- Where it sits: a blind pocket in a cylinder cap, 14 mm in diameter and 2.5 mm deep, with a 15 mm undercut 1.1 mm high at its floor.
- What it does: stops a 20 mm piston at the end of its return stroke. The piston must rest 4.0 mm above the pocket's floor, which sets the gripper's closed position.
- The piston's face has an 8 mm hole in its centre, crossed by a keyway 12 x 2.5 mm.
- Load: 141 N at rest, plus a blow at each of 180 cycles a minute.
- Air comes in beside the stop and must reach the whole piston face at once to start the next stroke.
- It must stay in its pocket without glue. Dry air, -10 to 60 °C.
- Quantity: 12,000 a year.

A ring of 95 Shore A urethane is elastic enough to snap into the undercut and tough enough for the blows. Injection moulding forms the barb directly, with the parting line on its rim.

The barb is 14.8 mm across and 0.9 mm high, with a 0.5 mm ramp to lead it through the 14 mm mouth. Above it the stem is 14.1 mm, 0.1 mm tight, so it doesn't rattle. Total height is 4 mm, to put the piston where the brief wants it.

The 9 mm bore clears the piston's central hole, so the landing ring bears on solid metal except at the keyway. At rest the pressure stays under 2 MPa.

A channel 2 mm wide and 1 mm deep crosses the top. It gives two vents through which air reaches the middle of the piston while it still rests on the ring.

The model, in CadQuery:

```python
"""Bumper. Urethane of 95 Shore A; its barb snaps into the groove at the floor of the cap's seat."""

import cadquery as cq

BUMPER_D = 14
BUMPER_BORE = 9
BUMPER_GRIP = 0.1
BUMPER_H, BUMPER_VENT_W, BUMPER_VENT_H = 4, 2, 1
BARB_D = 14.8
BARB_H = 0.9
BARB_RAMP = 0.5


def turned(outline):
    """A solid of revolution about Z through points (radius, z)."""
    return cq.Workplane("XZ").polyline(outline).close().revolve(360, (0, 0, 0), (0, 1, 0))


bore, stem, barb = BUMPER_BORE / 2, (BUMPER_D + BUMPER_GRIP) / 2, BARB_D / 2
bumper = turned([(bore, 0), (barb - BARB_RAMP, 0), (barb, BARB_RAMP), (barb, BARB_H), (stem, BARB_H), (stem, BUMPER_H), (bore, BUMPER_H)])
# Two vents let the air reach the whole piston while it rests here
bumper = bumper.cut(
    cq.Workplane("XY")
    .workplane(offset=BUMPER_H - BUMPER_VENT_H)
    .box(2 * BUMPER_D, BUMPER_VENT_W, BUMPER_H, centered=(True, True, False))
)

result = bumper
```
